- Keeps a breaker's spring-charging shaft from turning back while the hand lever returns for its next stroke.
- Datum: shaft axis, spring charged; angles from forward horizontal, upward positive. Charging turns the shaft toward smaller angles.
- Shaft: 20.04 mm, with two flats 17.04 mm apart that face 125° and 305°. The part must sit on it without backlash.
- Pawl: 5 mm thick, its tip at radius 28 mm and −15°, pressed inward by a light spring.
- It must hold at every 15°, since a stroke gains 45°.
- Along the shaft: 6.1 mm between a spacer and the frame plate.
- Load: 6 N m backward at most, or 0.2 kN at the pawl.
- Life: 10,000 turns, greased.
- Needed: 3,000 a year, one per breaker.

Holding at every 15° takes 24 teeth. Each has a radial face that stops the pawl and a ramp that lifts it 3 mm over the pitch, from a radius of 28 mm to 31 mm.

Strength is no problem: 0.2 kN on a face of 3 × 5 mm is about 13 MPa. Wear matters more, as the pawl drops 240,000 times in 10,000 turns. The wheel is therefore 42CrMo4 and nitrided, which gives a hard skin with less distortion than quenching.

It is 5 mm thick, as wide as the pawl, and leaves 1 mm to the frame plate. The teeth are wire-cut from a stack of plates, in one setting with the seat, which leaves their faces square and smooth. That is 1,600 mm² of cut a wheel, or about a quarter of an hour, and 750 hours a year for 3,000. Fine-blanking would be quicker, but it can't make the sharp 61° crests in 5 mm steel: they would need a radius of about 1 mm, which takes 1.7 mm off the 3 mm face. The tooth roots have a 0.5 mm radius against cracks, and the pawl's tip rests 1 mm away from that corner.

The double-D seat is wire-cut for a light press on the shaft, so the teeth keep their angle to the pawl.

CAD program (build123d, mm):

```python
"""Holding ratchet."""

from contextlib import contextmanager
from math import acos, cos, degrees, radians, sin
from build123d import *

def polar(centre, r, angle):
    return centre[0] + r * cos(radians(angle)), centre[1] + r * sin(radians(angle))


PAWL_T = 5
QUENCH_R = 0.5
CAM_SHAFT_D = 20
FLATS_ANGLE = 125
CAM_SEAT = 17
TEETH = 24
RATCHET_R = 31
RATCHET_ROOT = 28
HOLDING_AT = -17
ADD = Mode.ADD
CUT = Mode.SUBTRACT
PLANES = {"x": Plane.YZ, "y": Plane.XZ, "z": Plane.XY}


def outline(*corners, mode=ADD):
    """A polygon; a corner with a third number is rounded to that radius."""
    face = Face(Wire.make_polygon([corner[:2] for corner in corners]))
    for u, v, *radius in corners:
        if radius:
            face = face.fillet_2d(radius[0], [face.vertices().sort_by_distance((u, v, 0))[0]])
    add(face if face.normal_at().Z > 0 else -face, mode=mode)


def flatted_hole(centre, d, flats, angle):
    """A hole with two flats, which face that way."""
    half = degrees(acos(flats / d))
    arcs = [[polar(centre, d / 2, angle + side + turn) for turn in (half, 90, 180 - half)] for side in (0, 180)]
    add(Face(Wire([edge for k in (0, 1) for edge in (Edge.make_three_point_arc(*arcs[k]), Edge.make_line(arcs[k][2], arcs[1 - k][0]))])), mode=CUT)


@contextmanager
def extruded(axis, start, end, draft=0, mode=ADD, nose=0):
    """Extrudes the sketch drawn inside it along an axis; with draft it narrows toward the end, whose edges the nose radius rounds."""
    with BuildSketch() as profile:
        yield
    normal = -1 if axis == "y" else 1
    solids = extrude(profile.sketch, abs(end - start), dir=(0, 0, 1), taper=draft, mode=Mode.PRIVATE).solids()
    if nose:
        solids = [solid.fillet(nose, solid.edges().group_by(Axis.Z)[-1]) for solid in solids]
    form = Compound(solids)
    add(PLANES[axis].offset(normal * start) * (form if normal * (end - start) > 0 else form.mirror(Plane.XY)), mode=mode)


def tooth(centre, angle):
    """The root and the crest of the ramp that begins at that angle."""
    return polar(centre, RATCHET_ROOT, angle), polar(centre, RATCHET_R, angle + 360 / TEETH)


first = HOLDING_AT
d = CAM_SHAFT_D
seat = CAM_SEAT

teeth = [tooth((0, 0), first + k * 360 / TEETH) for k in range(TEETH)]
with BuildPart() as ratchet:
    with extruded("x", 0, PAWL_T):
        outline(*[corner for root, crest in teeth for corner in ((*root, QUENCH_R), crest)])
        flatted_hole((0, 0), d, seat, FLATS_ANGLE)

result = ratchet.part
```
